- Holds a ball-shaped camera pod behind the front wall of an underwater robot, so that its tilt can be set by hand and then stays.
- Datum: the wall's outer face, on the camera's axis. The wall is 3 mm thick with a 60 mm hole and four 4.5 mm holes on a 68 mm circle. Its inner seat is faced to 77.5 mm.
- A front ring clamps through the wall with M4 screws that reach 11 mm behind the datum. Its lip, 59.2 mm across, reaches 10.6 mm behind.
- The ball is 58 mm across, centred 18.5 mm behind, and tilts 8 degrees each way. Its 38 mm tail leaves to the rear.
- A rubber ring, 3.5 mm cord and 59.4 mm outside, presses the ball forward.
- Two M3 x 14 screws, opposite each other at the ball's centre and in line with the wall's left and right screw holes, enter its side slots and stop it rolling.
- Flooded with sea water. 200 a year.

The cup has to line up ring, ball and rubber on one axis, so I turn it from acetal, with bore and seat cut in one clamping. Acetal doesn't corrode and takes threads.

- The bore is 59.4 mm. It centres the front ring's lip, leaves 0.7 mm round the ball, and holds the rubber ring by its outside.
- The rubber seat lies 31.8 mm behind the datum. There the ball squeezes the cord by about 0.5 mm, which gives the friction that holds the tilt.
- Behind the seat a 53 mm mouth lets the tail swing.
- The front flange is 77 mm across and 20 mm deep. That gives the four M4 threads, 9.2 mm deep, 2.5 mm of wall on the outside, much like the 2.3 mm that the bore leaves them, and carries the two radial M3 threads at the ball's centre.
- Behind the flange nothing needs that width, so the barrel drops to 65 mm.

CAD program (OpenSCAD, mm):

```openscad
// Camera cup.

$fn = 96;

SHELL_WALL = 3;
RING_CIRCLE = 68;
BALL_Z = -18.5;
CUP_D = 77;
CUP_BARREL = 65;
CUP_FLANGE = -23;
CUP_SEAT = -31.8;
CUP_END = -35;
CUP_BORE = 59.4;
CUP_MOUTH = 53;
PIVOT_THREAD = 9;
PITCH = [[2.5, 0.45], [3, 0.5], [4, 0.7], [5, 0.8]];
eps = 0.01;

// A tapped hole along -z, with its tap drill two and a half pitches deeper.
module tapped(size, depth, through = false) {
    pitch = lookup(size, PITCH);
    core = (size - pitch) / 2;
    deep = depth + 2.5 * pitch;
    translate([0, 0, -depth])
        cylinder(d = size, h = depth + eps);
    if (!through)
        rotate_extrude()
            polygon([[0, 0], [0, -deep - 0.6 * core], [core, -deep], [core, 0]]);
}

// On a barrel, with z pointing out of it.
module radial(radius, z, angle) {
    rotate([0, 0, angle])
        translate([radius, 0, z])
            rotate([0, 90, 0])
                children();
}

module circle_of(diameter, count, start = 0) {
    for (k = [0 : count - 1])
        rotate([0, 0, start + 360 * k / count])
            translate([diameter / 2, 0, 0])
                children();
}

CUP_OUTSIDE = [
    [CUP_BARREL / 2 - 1, CUP_END],
    [CUP_BARREL / 2, CUP_END + 1],
    [CUP_BARREL / 2, CUP_FLANGE],
    [CUP_D / 2 - 0.5, CUP_FLANGE],
    [CUP_D / 2, CUP_FLANGE + 0.5],
    [CUP_D / 2, -SHELL_WALL - 0.5],
    [CUP_D / 2 - 0.5, -SHELL_WALL]
];
CUP_INSIDE = [
    [CUP_BORE / 2 + 0.5, -SHELL_WALL],
    [CUP_BORE / 2, -SHELL_WALL - 0.5],
    [CUP_BORE / 2, CUP_SEAT],
    [CUP_MOUTH / 2, CUP_SEAT],
    [CUP_MOUTH / 2, CUP_END]
];

difference() {
    rotate_extrude($fn = 360)
        polygon(concat(CUP_OUTSIDE, CUP_INSIDE));

    translate([0, 0, -SHELL_WALL])
        circle_of(RING_CIRCLE, 4)
            tapped(4, 9.2);

    for (turn = [0, 180])
        radial(CUP_D / 2, BALL_Z, turn)
            tapped(3, PIVOT_THREAD + 1, through = true);
}
```
